- A marking robot's spray tool hangs from two hoops. This piece gives one hanging bolt its thread and fixes the tool's position.
- Datum: top face of the hanger, on the bolt's axis, z up.
- The hanger is a rectangular stainless tube, 20 × 12 mm with 1.5 mm walls, which may be drilled from both sides.
- On it stands the hoop, with an upright bore of 9.2 mm, 25 long.
- An M6 bolt comes down this bore to z = -7.4 and is tightened to 5 N m, about 4.2 kN.
- The hanger must sit within 0.4 mm of the bore's axis, yet go on by hand.
- Wet, with paint and solvents.
- 600 a year.

The bolt would crush a thin tube and find too little thread in its wall, so the insert fills the tube's height and has a spigot that enters the hoop.

The body is 11 mm across and 10.5 high, put in from below until its shoulder meets the upper wall. The bolt then pulls it against steel and not against a weld: 4,200 N on about 36 mm² is 118 MPa, which 304 bears.

Above the shoulder an 8.6 mm spigot passes the wall and stands 5 mm proud. In the 9.2 mm bore it has 0.3 mm of play all round, close enough to locate the tool and loose enough for a welded frame. A 0.5 mm chamfer leads it in. Round the M6 thread its wall is 1.3 mm.

All diameters share one axis, so it is turned from bar and tapped right through. 304 welds to the stainless hanger and needs no coating.

The model, in CadQuery:

```python
"""Hanger bush. Its pilot enters a hoop's sleeve with 0.3 of play all round. Origin at the bush's foot, 12 under the hanger's top face."""

import cadquery as cq

EDGE = 0.5  # lead-in chamfers
THIN_T = 1.5
HANGER_H = 12
HANGER_BUSH_D = 11
PILOT_D = 8.6
PILOT_L = 5

result = (
    cq.Workplane("XY")
    .circle(HANGER_BUSH_D / 2)
    .extrude(HANGER_H - THIN_T)
    .faces(">Z")
    .workplane()
    .circle(PILOT_D / 2)
    .extrude(THIN_T + PILOT_L)
    .faces(">Z")
    .edges()
    .chamfer(EDGE)
    .faces(">Z")
    .workplane()
    .hole(2 * 3)
)
```
